Insulation is needed for the lid of a refrigerated box, 1,500 sets a year. It lies in a plastic tray whose inside floor is 346 × 536 mm with 10 mm corners and a 3 mm radius at the foot of its walls, which lean outward; the lid's outer skin is 59 mm above that floor, with a lock nut hanging 6 mm below the skin. Two M4 screws with their nuts stand 6 mm into the tray from its right wall, 16 mm above the floor, 126 and 154 mm from the middle toward the lid's free edge. The lock's 16 mm barrel passes through, 132 mm from the middle toward the lid's free edge and 205 mm to the right, and a socket for its 20 mm nut must reach up from below; the insulation may leak 4 W at most with 30 K across it, and carries no load.

The leak sets the thickness. Rigid polyurethane board conducts about 0.025 W/mK, so 42 mm over 334 × 520 mm passes 0.174 × 0.025 / 0.042 × 30 = 3.1 W. It also stays 11 mm below the lock nut, and the space left under the skin is still air.

I keep it a plain sawn block. Moulding foam to the tray's shape would need a tool and gain only a thin strip round the edge. The block is 6 mm clear of the walls at each end and 8 mm at each side, which lets its square corners drop past the tray's 10 mm ones and clears the radius at the foot. On the right the 8 mm are needed for the two screws too: their ends stay over 2 mm off the block. Adhesive on the floor holds it.

The only other feature is a 30 mm hole for the lock. The barrel needs 16 mm, but the socket that tightens its nut has to pass as well.

The part in build123d (millimetres):

```python
"""Rear lid foam."""

from functools import cache
from build123d import *

CUT = Mode.SUBTRACT
CROWN_Z = 1040
FOAM_T = 42
TRAY_Y = 270
TRAYS = {"front": (428, 700), "rear": (730, 1080)}  # where each lid's tray begins and ends along x; the rear lid's free edge is at the low end
SOCKET_WAY = 30


def slab(length, width, t, corner=0, holes=(), d=0):
    """A flat piece on z = 0, centred."""
    with BuildPart() as plate:
        with BuildSketch():
            RectangleRounded(length, width, corner) if corner else Rectangle(length, width)
            if holes:
                with Locations(*holes):
                    Circle(d / 2, mode=CUT)
        extrude(amount=t)
    return plate.part


LID_LOCK = Pos(773, 205, CROWN_Z)


def lid_foam(which, *locks):
    a, b = TRAYS[which]
    return slab(b - a - 16, 2 * TRAY_Y - 20, FOAM_T, 0, [(at.X - (a + b) / 2, at.Y) for at in locks], SOCKET_WAY)


@cache
def make_rear_lid_foam():
    return lid_foam("rear", LID_LOCK.position)


result = make_rear_lid_foam()
```
